A small tachogenerator stator sits in a round pocket and must be held down without touching its winding. Zero is the pocket's rear face.

The stator's sheet stack is 70 mm across and stands 0.2 mm proud of that face. Its winding head is 63 mm across and rises 5 mm above the stack. A loose clocking pin lies in the stack's rim at 200° and must not fall out. Three threaded M3 posts, 5.5 mm across flats, screw down on a 77 mm circle at 20, 140 and 260°; they also carry a circuit board. A cable slot begins 45 mm from the axis; the lip of its rubber bush begins at 44 mm and stands 1 mm high on the pocket's face.

There is hardly any load besides vibration. The space is dry and warm. 2,500 a year.

A flat washer-like ring is enough. Laser cutting from 1.5 mm DC01 needs no tool; tumbling takes off the burr and zinc protects it.

The 66 bore clears the winding head by 1.5 mm all round and overlaps the stack's rim by 2 mm, which also covers the clocking pin. The outside is 87, which stays 1.5 mm short of the cable slot and 0.5 mm short of its bush's lip, and leaves 3.3 mm of metal beyond the 3.4 mm post holes.

Because the stack stands 0.2 proud, the ring meets it before the pocket's face, and tightening the posts bends the ring slightly on to it. The ring acts as its own spring, and the three posts do two jobs.

CAD program (CadQuery, mm):

```python
"""Tacho clamp ring. Its z = 0 is the side that lies on the stack, 0.2 above the pocket's rear face."""

from math import cos, radians, sin
import cadquery as cq

CLEARANCE = {2.5: 2.9, 3: 3.4, 4: 4.5, 5: 5.5, 6: 6.6}  # ISO 273 medium
CLAMP_D, CLAMP_BORE, CLAMP_T = 87, 66, 1.5
POST_CIRCLE = 77
POST_ANGLES = (20, 140, 260)


def polar(r, angle, z=0):
    return (r * cos(radians(angle)), r * sin(radians(angle)), z)


def around(circle, angles, z=0):
    return [polar(circle / 2, a, z) for a in angles]


outside = CLAMP_D
bore = CLAMP_BORE
thickness = CLAMP_T
holes = around(POST_CIRCLE, POST_ANGLES)
hole_d = CLEARANCE[3]

result = (
    cq.Workplane("XY")
    .circle(outside / 2)
    .circle(bore / 2)
    .pushPoints(holes)
    .circle(hole_d / 2)
    .extrude(thickness)
)
```
